- Right-hand side of the welded cradle that carries a wafer dryer's bowl and motor on rubber isolators. 120 a year.
- Datum: front isolator's axis (y 0, rearward), isolator tops (z 0), the side's inner face (x 0, outward). Millimetres.
- Isolators: diameter 30, M8 studs, at x 18, y 0 and 275.
- Motor mount: 304 plate, 10 thick, butting edge-on at x 0 and leaning back 10°. Its front face runs from y 173, z 21 to y 203, z 188. The bowl's 306 rear plate seats on that face.
- Cross tie, 20 x 6, butting at y −9, z 9.
- Bowl with heater: radius 154.5 about an axis at x −125, through the mount's upper point, rising 10° forward. No contact.
- Two sensor cables cross at y 149, z 27 and y 58, z 47, in grommets for 25 holes.
- Load: about 140 N upward at the front isolator.

The side joins two isolators to a leaning plate, passing under the bowl. One 3 mm sheet of 304, laser-cut and bent once, does this and welds to the mount in the same steel.

- **Foot:** it turns outward, where the isolator nuts can be reached. At 33 mm wide it ends level with the isolator's outer edge.
- **Nose:** its top edge runs parallel to the bowl's axis, 100 mm below it. That is 160 mm from the axis at this side, so it clears the heater by 5.6 mm.
- **Waist:** the web is 89 mm deep where nose meets mount. There 140 N × 186 mm = 26 N m, over 3 × 89²/6 mm³, gives about 7 MPa.  A 12 mm radius eases the inner corner.
- **Mount joint:** the web's front edge stops 1 mm behind the mount's front face, so the bowl's plate seats on the mount alone.
- **Cables:** two 25 mm holes take the grommets.

CAD program (CadQuery, mm):

```python
"""Right cradle side. x is the brief's; y and z are the whole dryer's: the front isolator's axis lies at y 165, the isolator tops at z 53."""

import cadquery as cq

CLEAR = {3: 3.4, 4: 4.5, 5: 5.5, 6: 6.6, 8: 9}
DEPTH = 660
SKIN = 10
FOOT_H = 3
PLINTH_TOP = 55
TILT = 10
FLOOR_TOP = FOOT_H + SKIN
AXIS_X, AXIS_UP = -10.5, 247
SLOPE = cq.Location((0, 0, PLINTH_TOP), (90 - TILT, 0, 0))
BOWL = SLOPE * cq.Location((AXIS_X, AXIS_UP, 0))
ISOLATOR_U, ISOLATOR_Y, ISOLATOR_H, BAR_T = 143, (165, 440), 30, 10
CRADLE_Z, CRADLE_T, CRADLE_Y = FLOOR_TOP + BAR_T + ISOLATOR_H, 3, (145, 460)
CRADLE_FOOT_W = 33
CRADLE_HEEL_H = 30
CRADLE_NOSE_Z = -121
CRADLE_WAIST_V, CRADLE_WAIST_R = -100, 12  # the waist bears the moment of the overhung bowl and rotor
REAR_PLATE_Z, REAR_PLATE_T, MOUNT_T, MOUNT_R = -322, 8, 10, 125
MOUNT_Z = REAR_PLATE_Z - REAR_PLATE_T
CELL_AT, LEVEL_AT = (-190.5, -305), (-164, -212)  # the two sensors under the bowl: height from its axis, and place along it
CELL_GROMMET_V = -168
MOTOR_Z = MOUNT_Z - MOUNT_T
SHELF_Z = 360
GROMMET_HOLE = 25


def spot(frame, *point):
    """A point of frame in the product's coordinates."""
    return (frame * cq.Location(point)).toTuple()[0]


CRADLE_GROMMETS = [spot(BOWL, 0, v, w)[1:] for v, w in ((CELL_GROMMET_V, CELL_AT[1]), LEVEL_AT)]

crest = [spot(BOWL, 0, v, w)[1:] for v, w in ((0, MOTOR_Z - 14), (0, MOUNT_Z - 1), (CRADLE_WAIST_V, MOUNT_Z - 1), (CRADLE_WAIST_V, CRADLE_NOSE_Z))]
shape = [(CRADLE_Y[0], CRADLE_Z), (CRADLE_Y[1], CRADLE_Z), (CRADLE_Y[1], CRADLE_Z + CRADLE_HEEL_H), *crest[:3], (CRADLE_Y[0], crest[3][1])]

web = (
    cq.Workplane("YZ")
    .polyline(shape)
    .close()
    .extrude(CRADLE_FOOT_W)
    .edges(cq.selectors.NearestToPointSelector((CRADLE_FOOT_W / 2, *shape[-2])))
    .fillet(CRADLE_WAIST_R)
)

# the folded sheet; inside radius one thickness
piece = (
    cq.Workplane("XZ")
    .moveTo(0, SHELF_Z)
    .lineTo(0, CRADLE_Z + 2 * CRADLE_T)
    .tangentArcPoint((2 * CRADLE_T, CRADLE_Z), relative=False)
    .lineTo(CRADLE_FOOT_W, CRADLE_Z)
    .lineTo(CRADLE_FOOT_W, CRADLE_Z + CRADLE_T)
    .lineTo(2 * CRADLE_T, CRADLE_Z + CRADLE_T)
    .tangentArcPoint((CRADLE_T, CRADLE_Z + 2 * CRADLE_T), relative=False)
    .lineTo(CRADLE_T, SHELF_Z)
    .close()
    .extrude(-DEPTH)
    .intersect(web)
)

isolator_holes = (
    cq.Workplane("XY", origin=(0, 0, CRADLE_Z))
    .pushPoints([(ISOLATOR_U - MOUNT_R, y) for y in ISOLATOR_Y])
    .circle(CLEAR[8] / 2)
    .extrude(CRADLE_T)
)
grommet_holes = (
    cq.Workplane("YZ")
    .pushPoints(CRADLE_GROMMETS)
    .circle(GROMMET_HOLE / 2)
    .extrude(CRADLE_T)
)

result = piece.cut(isolator_holes).cut(grommet_holes)
```
